This piece carries the rear bearing of an enclosed, fan-cooled motor. Datum: the housing's rear face, forwards positive. The housing has a 72 mm bore and four M4 threads on an 82 mm circle at 45°. The bearing, 32 mm outside, with a non-contact seal on each side, lies at 6 to 15 mm and takes 117 N sideways. Its outer ring must slide as the shaft grows, pushed forwards by a wave washer, 26.4 to 31.6 mm across, that takes 1.6 mm behind it. A 25 mm nut turns at -2 to 6 mm, on a 15 mm thread that runs back to -3 mm, and a 12 mm shaft neck behind that. The winding starts at 19 mm. A 56 mm fan turns from -9 mm rearwards, and its air must reach four ducts in the housing's corners, more than 39 mm from the axis. Dust must not get into the motor. 3,000 a year.

Air and dust pull in opposite directions: the motor must be shut, the corners open. So the flange is a 68 mm disc, 6 mm thick, with four ears 9 mm wide that reach out to the screws, and air passes between them. A spigot 71.97 mm across centres it in the housing and carries a groove for a 1.5 mm O-ring.

The bearing bore is 32.015 mm, so the ring can slide. It ends in a shoulder for the wave washer, inside which a 26 mm pocket clears the nut by 0.5 mm. A 2.5 mm wall closes the back, with a 12.5 mm hole that leaves 0.25 mm round the neck. Dust that gets through there meets the bearing's seals. They do not touch either, so a dust test of the motor must show that they keep it out. The hub ends at 16 mm, 3 mm short of the winding.

C45 keeps the sliding fit as it warms, since the ring is steel too. It is turned, the gaps between the ears are milled, and bore and spigot are ground.

CAD program (OpenSCAD, mm):

```openscad
// Rear seat.

$fn = 192;

HEIGHT = 93;
BORE = 72;
REAR_CIRCLE = 82;  // screws of the rear seat
BOSS = 9;
CLEAR = 4.5;
REAR_BRG = [15, 32, 9];
REAR_BRG_AT = 6;
WAVE = 1.6;
SPIGOT = 8;
SPIGOT_D = BORE - 0.03;
SEAL_ROOT = 69.6;
SEAL_GROOVE = [4.5, 6.5];
REAR_FLANGE = 6;
REAR_DISC = 68;
REAR_HUB = 44;
REAR_POCKET = 26;
REAR_WALL = 2.5;
REAR_UNDERCUT = 0.5;
NECK_D = 12;
EAR_FILLET = 6.5;
eps = 0.01;

HUB_TOP = REAR_BRG_AT + REAR_BRG[2] + 1;

// Revolves a list of [diameter, z] about Z.
module turned(profile) {
    rotate_extrude()
        polygon([for (p = profile) [p[0] / 2, p[1]]]);
}

module diagonals(circle_d) {
    for (angle = [45 : 90 : 315])
        rotate(angle) translate([circle_d / 2, 0]) children();
}

module seal_groove() {
    turned([
        [SEAL_ROOT, SEAL_GROOVE[0]], [BORE, SEAL_GROOVE[0]],
        [BORE, SEAL_GROOVE[1]], [SEAL_ROOT, SEAL_GROOVE[1]]
    ]);
}

module rear_flange() {
    // fillets between the disc and the ears
    offset(r = -EAR_FILLET) offset(delta = EAR_FILLET)
        union() {
            circle(d = REAR_DISC);
            for (angle = [45, -45])
                rotate(angle) hull()
                    for (side = [-1, 1])
                        translate([side * REAR_CIRCLE / 2, 0]) circle(d = BOSS);
        }
}

module rear_seat_bore() {
    seat = REAR_BRG[1] + 0.015;  // G6: the outer ring slides
    floor_z = REAR_BRG_AT - WAVE;
    back = REAR_WALL - REAR_FLANGE;
    turned([
        [0, HUB_TOP + eps], [seat + 1, HUB_TOP + eps],
        [seat + 1, HUB_TOP], [seat, HUB_TOP - 0.5], [seat, floor_z],
        [REAR_POCKET, floor_z], [REAR_POCKET, back],
        [NECK_D + 0.5, back], [NECK_D + 0.5, -REAR_FLANGE - eps],
        [0, -REAR_FLANGE - eps]
    ]);
}

difference() {
    turned([
        [0, HUB_TOP],
        [REAR_HUB - 1, HUB_TOP], [REAR_HUB, HUB_TOP - 0.5], [REAR_HUB, SPIGOT],
        [SPIGOT_D - 1, SPIGOT], [SPIGOT_D, SPIGOT - 0.5], [SPIGOT_D, 0],
        [HEIGHT, 0], [HEIGHT, -REAR_FLANGE], [0, -REAR_FLANGE]
    ]);

    // air windows between four ears
    translate([0, 0, -REAR_FLANGE - eps])
        linear_extrude(REAR_FLANGE + REAR_UNDERCUT + eps)
            difference() {
                circle(r = HEIGHT);
                rear_flange();
            }

    rear_seat_bore();  // housing seat 6002
    seal_groove();

    diagonals(REAR_CIRCLE)
        translate([0, 0, -REAR_FLANGE - 1])
            cylinder(d = CLEAR, h = REAR_FLANGE + 2);
}
```
